This base carries a welding robot on its stand. Datum: the mounting face's middle, z up, y back. Stand: eight M16 threads at (±125, ±156) and (±156, ±125); two 8 mm pins, 12 high: a round one at (141, −141), and at (−141, 141) a diamond pin, free along the line between the two. J1 reducer: 160 mm face at z 114, nine M10 threads on 135, first 20° from x, 8 mm pin at (67.5, 0). Above it the turret turns, 316 across at z 203; below that its skirt, 228 across, reaches down to z 162, and its stop dog, out to radius 133, meets the stop pin at about 125. Cables rise through a 45 mm sleeve, held from below by four M5 on 59. Back: connector plate 200 × 88 centred at y 215, z 50, with six M5 at x 0 and ±92.5, z 13.5 and 86.5, and an M5 earth screw at x 92.5, z 50; grease plug M10 × 1 at x 11, z 106.5; stop pin at z 174, seat y 166, spigot 36, four M8 at (±23.5, ±13.5). Zero block: x 155, two M5 at y ±8, z 188. Tilting moment 1.2 kN m; stop 3 kN m. Yearly: 300.

The base must take a blow at the stop and hold bored seats true, and its weight does no harm so low down. Ductile iron suits that, and at 300 a year a sand casting pays for its pattern.

A drum about 320 across rises to z 200, 3 mm under the turret's rim. Its wall is 7 to 10 mm. A deck crosses it at z 90 and thickens to 24 mm under the reducer, whose screws go in from below. The drum is open at both ends, so cores stand firmly and the harness can be laid from underneath.

The foot is 364 square and 16 thick. At the back, a housing with a 170 × 58 window takes the connector plate, and a pillar about 80 wide above it backs the stop pin, which meets at most about 24 kN (3 kN m at 125 mm radius). Most seats get 3 mm of stock. The sleeve's seat gets only 1.5, so the first cut is set from the deck's underside; the zero block's flat gets about 1, and may be milled up to 1 mm deeper where the drum is cast small. The outside's upright walls are drafted; the rooms inside are straight, so their core boxes need loose sides.

CAD program (CadQuery, mm):

```python
"""Base."""

import math
import cadquery as cq

FRONT, LEFT, RIGHT, UP, DOWN = (1, 0, 0), (0, 1, 0), (0, -1, 0), (0, 0, 1), (0, 0, -1)
STOCK, DRAFT = 3, 1.5  # machining stock and draft of the sand castings
TIGHT = 0.02  # interference of dowels
SHEET = 3.04
PITCH = {5: 0.8, 8: 1.25}
CLEARANCE = {10: 11, 16: 18}
SPOT_FACE = {6: 11, 10: 18, 16: 28}
DRILL_POINT = 140
PLUG_HOLE_D = SPOT_FACE[6]  # holes that take a push-in plug
PLUG_D, PLUG_L, PLUG_SEAT_D = 10, 8, 15  # grease plugs M10 x 1
TIE_EYE_T = 1.9


def facing(point, way):
    """A place at the point, with its z along the way."""
    return cq.Plane(point, UP if abs(way[0]) > 0.9 else FRONT, way)


def ring(z, pcd, count, start=0):
    angles = [math.radians(start + k * 360 / count) for k in range(count)]
    return [(pcd / 2 * math.cos(a), pcd / 2 * math.sin(a), z) for a in angles]


def turned(profile):
    """Revolves a profile of (radius, height) about z."""
    return cq.Workplane("XZ").polyline(profile).close().revolve(360, (0, 0, 0), (0, 1, 0))


def rod(start, way, d, length):
    return cq.Workplane(facing(start, way)).circle(d / 2).extrude(length)


def sink(points, way, profile):
    """A turned hole at each point."""
    tool = turned(profile).val()
    return cq.Workplane().newObject([tool.moved(facing(p, way).location) for p in points])


def tip(r):
    return r / math.tan(math.radians(DRILL_POINT / 2))


def clearance(heads, way, d, grip, sunk):
    """Clearance holes with a counterbore or spot face that clears so high over the heads' seat."""
    r, wide = CLEARANCE[d] / 2, SPOT_FACE[d] / 2
    return sink(heads, way, [(0, -grip - 0.5), (r, -grip - 0.5), (r, 0), (wide, 0), (wide, sunk), (0, sunk)])


def tapped(mouths, way, d, reach):
    """Tapped holes for screws that reach so deep."""
    pitch = PITCH[d]
    r = round(d - pitch + 0.001, 1) / 2
    thread = reach + 2 * pitch
    drilled = thread + 2 * pitch
    return sink(mouths, way, [(0, 0.5), (d / 2, 0.5), (d / 2, -thread), (r, -thread), (r, -drilled), (0, -drilled - tip(r))])


def pin_hole(mouth, way, d, depth):
    """A reamed blind hole."""
    r = round(d - 0.2, 1) / 2
    return sink([mouth], way, [(0, 0), (d / 2, 0), (d / 2, -depth), (r, -depth), (r, -depth - 1), (0, -depth - 1 - tip(r))])


J1_SEAT_Z = 162
REDUCER_OUT_D, REDUCER_OUT_Z = 160, 48
O_CORD = 2.5
THIN_CORD = 1.5  # O-ring round the cable sleeve
J1_OUT_GRIP = 22.5
QUARTERS = ((1, 1), (-1, 1), (-1, -1), (1, -1))
FOOT_W, FOOT_CLIP, FOOT_T = 364, 60, 16
DRUM_D, DRUM_TOP_D, DRUM_H, DRUM_WALL = 320, 312, 200, 8
DECK_Z, DECK_T, DECK_PAD_D, DECK_PAD_Z = 90, 12, 180, 117
BOX_W, BOX_Y, BOX_H, BOX_FRAME, BOX_BLEND = 208, 215, 98, 15, 5  # connector housing at the back
WINDOW_W, WINDOW_H, WINDOW_Z = 170, 58, 50
FOOT_BOLTS = [(i * a, k * b, FOOT_T - 0.5) for i, k in QUARTERS for a, b in ((125, 156), (156, 125))]
DOWEL_D = 8
DOWELS = ((141, -141), (-141, 141))
DECK_HOLES = ring(DECK_Z + DECK_T, 236, 4, 20)  # plugged holes by which the casting is held on the mill
CARRIER_Z = J1_SEAT_Z - REDUCER_OUT_Z
SLEEVE_D = 45
SLEEVE_FLANGE_D = 69
SLEEVE_FLANGE_T = 5
SLEEVE_Z = CARRIER_Z - J1_OUT_GRIP
PIN_Z = 174
PIN_SPIGOT_D = 36
PIN_SEAT_Y = 166
PIN_SEAT_DEPTH = 6
PIN_FLANGE_D = 70
PIN_FLANGE_T = 8
PILLAR_LOW = BOX_H - 5
J1_OUTLET = (11, PIN_SEAT_Y + 3, 106.5)  # the old grease leaves from under the reducer, by a passage in a rib of the deck
PASSAGE_D, PASSAGE_Y, PASSAGE_STEP, PASSAGE_RIB = 6, 27, 88, 9
LUG_X = 155
LUG_LOW = 181
BASE_TIE = (-14, 125, DECK_Z + 0.5)  # holds the harness before its slack loop
CLAMP_T = 5
BOND_BOLT = (-70, 90, DECK_Z + 0.5)  # the earth core's own stud, under the deck


def base_outside():
    a, b = FOOT_W / 2, FOOT_W / 2 - FOOT_CLIP
    foot_outline = (
        cq.Sketch()
        .polygon([(a, b), (b, a), (-b, a), (-a, b), (-a, -b), (-b, -a), (b, -a), (a, -b), (a, b)])
        .vertices()
        .fillet(12)
    )
    foot = (
        cq.Workplane("XY", origin=(0, 0, -STOCK))
        .placeSketch(foot_outline)
        .extrude(FOOT_T + STOCK, taper=2)
        .faces(">Z")
        .edges()
        .fillet(2.5)
    )
    box_front, box_back = 90, BOX_Y + STOCK + 2
    housing = (
        cq.Workplane("XY", origin=(0, (box_front + box_back) / 2, -STOCK))
        .placeSketch(cq.Sketch().rect(BOX_W, box_back - box_front).vertices().fillet(8))
        .extrude(BOX_H + STOCK, taper=DRAFT)
        .faces(">Z")
        .edges()
        .fillet(3)
    )
    pillar_front, pillar_back = 130, PIN_SEAT_Y + PIN_SEAT_DEPTH
    pillar = (
        cq.Workplane("XY", origin=(0, (pillar_front + pillar_back) / 2, PILLAR_LOW))
        .placeSketch(cq.Sketch().rect(84, pillar_back - pillar_front).vertices().fillet(12))
        .extrude(DRUM_H + STOCK - PILLAR_LOW, taper=DRAFT)
    )
    return (
        foot.union(cq.Workplane(obj=cq.Solid.makeCone(DRUM_D / 2, DRUM_TOP_D / 2, DRUM_H + STOCK)))
        .edges("%CIRCLE")
        .filter(lambda e: e.radius() > 100 and abs(e.Center().z - FOOT_T) < 0.01)
        .fillet(6)
        .union(housing)
        # the arc where the housing's roof meets the drum
        .edges(cq.selectors.NearestToPointSelector((0, 147, BOX_H)))
        .fillet(BOX_BLEND)
        .union(pillar)
    )


def base_room():
    """The rooms under and over the deck, and the connector housing's, each running out through its opening."""
    low, high, top = DRUM_D / 2 - DRUM_WALL - 1, DRUM_TOP_D / 2 - DRUM_WALL, DECK_Z + DECK_T
    x, _, z = J1_OUTLET
    rib = cq.Workplane().box(
        2 * PASSAGE_RIB, DRUM_D / 2 - DECK_PAD_D / 2 + 10, z + PASSAGE_RIB - DECK_Z - 1, centered=False
    ).translate((x - PASSAGE_RIB, DECK_PAD_D / 2 - 10, DECK_Z + 1))
    housing = (
        cq.Workplane()
        .box(BOX_W - 22, BOX_Y - BOX_FRAME - 100, BOX_H - 20, centered=(True, False, False))
        .translate((0, 100, 10))
        .edges("|Y")
        .fillet(8)
        .faces(">Y")
        .edges()
        .fillet(4)
    )
    window = (
        cq.Workplane()
        .box(WINDOW_W, BOX_Y - 65, WINDOW_H, centered=(True, False, True))
        .translate((0, 100, WINDOW_Z))
        .edges("|Y")
        .fillet(5)
    )
    return (
        turned([(0, -40), (low, -40), (low, DECK_Z - 6), (low - 6, DECK_Z), (SLEEVE_D / 2 - STOCK, DECK_Z), (SLEEVE_D / 2 - STOCK, DECK_PAD_Z), (DECK_PAD_D / 2 - 2, DECK_PAD_Z),
                (DECK_PAD_D / 2 + 8, top), (high - 6, top), (high, top + 6), (high, DRUM_H + 40), (0, DRUM_H + 40)])
        .edges("%CIRCLE")
        .filter(lambda e: abs(e.Center().z - top) < 0.01)
        .fillet(8)
        .cut(rib)
        .cut(rod(BASE_TIE, UP, 16, DECK_T + 5))
        .union(housing)
        .union(window)
    )


# casting, faced at the foot, the rim and the back
base = (
    base_outside()
    .cut(base_room())
    .intersect(cq.Workplane().box(400, 200 + BOX_Y, DRUM_H, centered=(True, False, False)).translate((0, -200, 0)))
)

# seats of the reducer's output and the cable sleeve, with their O-rings
base = (
    base.cut(rod((0, 0, CARRIER_Z), UP, REDUCER_OUT_D, DECK_PAD_Z - CARRIER_Z + 1))
    .cut(rod((0, 0, DECK_Z - 1), UP, SLEEVE_D, CARRIER_Z - DECK_Z + 1))
    .cut(rod((0, 0, SLEEVE_Z), DOWN, SLEEVE_FLANGE_D + 3, STOCK))
    .cut(rod((0, 0, SLEEVE_Z), UP, SLEEVE_D + 2 * 1.4 * THIN_CORD, 0.8 * THIN_CORD))
    .cut(rod((0, 0, CARRIER_Z), DOWN, 70 + 2 * O_CORD, 0.8 * O_CORD))
    .cut(pin_hole((67.5, 0, CARRIER_Z), UP, 8 - TIGHT, 10.5))
    .cut(clearance(ring(SLEEVE_Z, 135, 9, 20), DOWN, 10, J1_OUT_GRIP, STOCK))
    .cut(tapped(ring(SLEEVE_Z, 59, 4, 45), DOWN, 5, 12 - SLEEVE_FLANGE_T))
)

# earth stud and cable tie under the deck
base = (
    base.cut(rod(BOND_BOLT, DOWN, 15, 2))
    .cut(rod(BASE_TIE, DOWN, 15, 2))
    .cut(tapped([BOND_BOLT], DOWN, 5, 8 - 1))
    .cut(tapped([BASE_TIE], DOWN, 5, 10 - TIE_EYE_T))
)

# stop pin
r = PIN_SPIGOT_D / 2
base = (
    base.cut(rod((0, PIN_SEAT_Y, PIN_Z), LEFT, PIN_FLANGE_D + 2, PIN_SEAT_DEPTH))
    .cut(sink([(0, PIN_SEAT_Y - 21, PIN_Z)], LEFT, [(0, 0), (r, 0), (r, 20.5), (r + 0.5, 21), (r + 0.5, 22), (0, 22)]))
    .cut(tapped([(23.5 * i, PIN_SEAT_Y, PIN_Z + 13.5 * k) for i, k in QUARTERS], LEFT, 8, 20 - PIN_FLANGE_T))
)

# lug flat
lug_flat = (
    cq.Workplane()
    .box(4, 60, DRUM_H + 12 - LUG_LOW + 1, centered=(False, True, False))
    .translate((LUG_X, 0, LUG_LOW - 1))
    .edges("|X")
    .fillet(10)
)
base = base.cut(lug_flat).cut(tapped([(LUG_X, y, LUG_LOW + 7) for y in (-8, 8)], FRONT, 5, 16 - 10))

# grease outlet, drilled on into the passage
x, y, z = J1_OUTLET
r, thread = (PLUG_D - 1) / 2, PLUG_L + 2
base = (
    base.cut(rod(J1_OUTLET, LEFT, PLUG_SEAT_D, 5))
    .cut(sink([J1_OUTLET], LEFT, [(0, 0.5), (PLUG_D / 2, 0.5), (PLUG_D / 2, -thread), (r, -thread), (r, -PASSAGE_STEP), (0, -PASSAGE_STEP - tip(r))]))
    .cut(rod(J1_OUTLET, RIGHT, PASSAGE_D, y - PASSAGE_Y))
    .cut(rod((x, PASSAGE_Y, CARRIER_Z), DOWN, PASSAGE_D + 1, CARRIER_Z - z + PASSAGE_D - 2))
)

# connector plate
base = (
    base.cut(tapped([(x, BOX_Y, WINDOW_Z + z) for x in (-92.5, 0, 92.5) for z in (-36.5, 36.5)], LEFT, 5, 12 - SHEET))
    .cut(tapped([(92.5, BOX_Y, WINDOW_Z)], LEFT, 5, 16 - SHEET - CLAMP_T))
)

# foot and deck holes
base = base.cut(clearance(FOOT_BOLTS, UP, 16, FOOT_T - 0.5, 2))
for x, y in DOWELS:
    base = base.cut(rod((x, y, 0), UP, DOWEL_D, FOOT_T + 1))
for p in DECK_HOLES:
    base = base.cut(rod(p, DOWN, PLUG_HOLE_D, DECK_T + 1))

result = base
```
